Each of a quadcopter's four rotors sits at the end of an arm like this, which a pilot can replace after a crash. The datum is the motor's axis; distances run inward along the arm.

- Motor on top: base 29 mm across, four M3 screws from below on a 19 mm circle, at 45° to the arm. A screw in the motor's shaft faces down on the axis and must be reachable.
- Hub: two plates grip the root above and below, the upper one from 164 mm inward. M3 screws from below at 171 and 184 mm.
- Between the plates, a vee locates the root: 17.1 mm wide at 177 mm, 7 mm wide at 191.2 mm. Its height is matched to the arm's thickness.
- Load: 38 N upward at the motor and 0.67 N m about its axis.
- Motor leads lie along the top.
- Low price comes before stiffness.
- 12,000 a year, for dry outdoor use.

Bending at the root settles the thickness. At the screw hole 171 mm in, 13.8 mm of width is left. In 7 mm sheet the stress is 38 x 171/(13.8 x 7²/6) = 58 MPa, against about 100 MPa for phenolic laminate. In 5 mm it would be 113 MPa.

Phenolic meets the price, but it bends about 15 mm at full thrust (8 GPa). That has to be proved in flight; the same outline can be cut from carbon.

The arm is routed flat, 215.5 mm long. Between motor and hub it is 15 mm wide at its narrowest and 17 mm near the root, where the moment is greatest. It widens to 28 mm under the motor. The root tapers to 7 mm to enter the vee.

An 8 mm hole on the axis lets a key reach the shaft's screw. Root holes are 3.1 mm for location, motor holes 3.2 mm. All edges of the outline have a 0.5 mm chamfer, as leads lie along them.

The model, in FreeCAD:

```python
"""Arm. The origin is on the motor's axis, at the underside; x runs outward, so the root lies at negative x."""

import math
import FreeCAD as App
import Part
from FreeCAD import Vector

M3 = 3
M3_HOLE = 3.2
M3_CLOSE, LEAD_IN = 3.1, 0.3  # holes that place the arm; chamfer where a screw enters it
ARM_T = 7
ARM_ROOT = [(-191, 3.5, 2), (-177, 8.5, 6)]
ARM_HALF = [*ARM_ROOT, (-60, 7.5, 200), (-22, 8, 25), (-8, 14, 4), (1, 14, 6), (11, 11.5, 10), (24.5, 3.5, 2)]
ARM_CHAMFER = 0.5
ARM_SCREWS = (171, 184)  # the hub's screws, inward from the motor's axis
MOTOR_PCD, SHAFT_RELIEF = 19, 8


def polar(length, degrees):
    return Vector(length * math.cos(math.radians(degrees)), length * math.sin(math.radians(degrees)), 0)


def both_sides(half):
    """The whole outline from its half at y >= 0."""
    return [*half, *((x, -y, r) for x, y, r in reversed(half) if y)]


def outline(corners):
    """A face from corners (x, y, radius)."""
    rounds = []
    for before, (x, y, radius), after in zip([corners[-1], *corners], corners, [*corners[1:], corners[0]]):
        corner = Vector(x, y, 0)
        a = (Vector(before[0], before[1], 0) - corner).normalize()
        b = (Vector(after[0], after[1], 0) - corner).normalize()
        half = math.acos(a.dot(b)) / 2
        reach = radius / math.tan(half)
        rounds.append((corner + a * reach, corner + (a + b).normalize() * (radius / math.sin(half) - radius), corner + b * reach))
    edges = []
    for r, s in zip(rounds, [*rounds[1:], rounds[0]]):
        edges += [Part.Arc(*r).toShape(), Part.makeLine(r[2], s[0])]
    return Part.Face(Part.Wire(edges))


MOTOR_HOLES = [polar(MOTOR_PCD / 2, 45 + 90 * k) for k in range(4)]


def mouths(plate, z):
    """The rims of a plate's M3 holes on its face at z."""
    return [
        e for e in plate.Edges
        if isinstance(e.Curve, Part.Circle)
        and len(e.Vertexes) == 1
        and abs(e.CenterOfMass.z - z) < 0.01
        and M3 < 2 * e.Curve.Radius < M3_HOLE + 0.01
    ]


arm = outline(both_sides(ARM_HALF)).extrude(Vector(0, 0, ARM_T))
arm = arm.makeChamfer(ARM_CHAMFER, [e for e in arm.Edges if e.BoundBox.ZLength < 0.01])
holes = [Part.makeCylinder(M3_HOLE / 2, ARM_T, p) for p in MOTOR_HOLES]
holes += [Part.makeCylinder(M3_CLOSE / 2, ARM_T, Vector(-s, 0, 0)) for s in ARM_SCREWS]
holes.append(Part.makeCylinder(SHAFT_RELIEF / 2, ARM_T))
arm = arm.cut(holes)
arm = arm.makeChamfer(LEAD_IN, mouths(arm, 0))

result = arm
Part.show(result)
```
